- Holds a thigh strap on the end of a metal band, inside a leg cuff that a patient wears.
- Band: its end is flat for 36 mm along the strap and 80 mm across it, and 5 mm thick. Four M4 threads lie 8 mm either side of the middle along the strap, and 14 mm either side across it.
- Strap: woven, 50 mm wide and 2 mm thick, with holes for the four screws.
- Toward the thigh: 2 mm of cloth is glued over the clamp. The padding around it stands 5 mm above the strap, and nothing hard may stand above that.
- Pull: about 100 N, the weight of a relaxed thigh.
- Sweat and disinfectant.
- 100 a year.

The padding decides the thickness: 5 mm less 2 mm of cloth leaves 3 mm. I use a flat plate of 3 mm 5052, cut by laser, tumbled so that no edge cuts the webbing, and anodised against sweat.

Across the strap it measures 56 mm, 3 mm past the webbing on each side, so the whole width is squeezed and no strand can creep out. Along the strap it is 32 mm, which keeps it on the band's 36 mm flat and off the curve.

The four M4 holes are countersunk. The sinks are 2.3 mm deep, so the heads lie flush and the plate still has metal beneath them. M4 × 10 screws then reach 5 mm into the band, its full thickness. They also pass through the strap, so the 100 N does not depend on friction alone.

The model, in build123d:

```python
"""Strap clamp."""

from build123d import *

CLEAR = {3: 3.4, 4: 4.5, 5: 5.5, 6: 6.6, 8: 9, 10: 11}
DOWN = (0, 0, -1)


def pairs(x, *ys):
    """Points at +x and -x, for each y."""
    return [(s * x, y) for y in ys for s in (1, -1)]


STRAP_CLAMP, STRAP_CLAMP_T, BAND_SCREWS = (32, 56), 3, pairs(8, -14, 14)  # a plate squeezes the strap's whole width on the band's end
STAND = (Align.CENTER, Align.CENTER, Align.MIN)
CUT = Mode.SUBTRACT


def level(points, z):
    return [(x, y, z) for x, y in points]


def boss(spots, way, d, length, mode=Mode.ADD):
    with Locations(*[Plane(spot, z_dir=way) for spot in spots]):
        Cylinder(d / 2, length, align=STAND, mode=mode)


def bore(spots, way, d, depth):
    boss(spots, way, d, depth, CUT)


def sink(spots, way, d, rim):
    """A 90 degree countersink or lead-in on holes of diameter d."""
    with Locations(*[Plane(spot, z_dir=way) for spot in spots]):
        Cone(rim / 2, d / 2, (rim - d) / 2, align=STAND, mode=CUT)


def countersunk(spots, way, m, depth):
    """For ISO 10642 screws."""
    bore(spots, way, CLEAR[m], depth)
    sink(spots, way, CLEAR[m], 2.24 * m + 0.1)


def outline(points, plane=Plane.XY):
    """A polygon; a point's third number rounds that corner."""
    turn = sum(a[0] * b[1] - a[1] * b[0] for a, b in zip(points, points[1:] + points[:1]))
    with BuildSketch(plane) as sketch:
        Polygon(*[p[:2] for p in points[::1 if turn > 0 else -1]], align=None)
        for x, y, r in (p for p in points if len(p) > 2 and p[2] > 0):
            fillet(sketch.vertices().sort_by_distance((x, y, 0))[0], r)
    return sketch.sketch


def rounded(x0, x1, y0, y1, r, plane=Plane.XY):
    return outline([(x0, y0, r), (x1, y0, r), (x1, y1, r), (x0, y1, r)], plane)


def top(z):
    return Plane.XY.offset(z)


def clamp_outline(more=0, z=0):
    x, y = (size / 2 + more for size in STRAP_CLAMP)
    return rounded(-x, x, -y, y, 3 + more, top(z))


with BuildPart() as p:
    extrude(clamp_outline(), STRAP_CLAMP_T)
    countersunk(level(BAND_SCREWS, STRAP_CLAMP_T), DOWN, 4, STRAP_CLAMP_T)

result = p.part
```
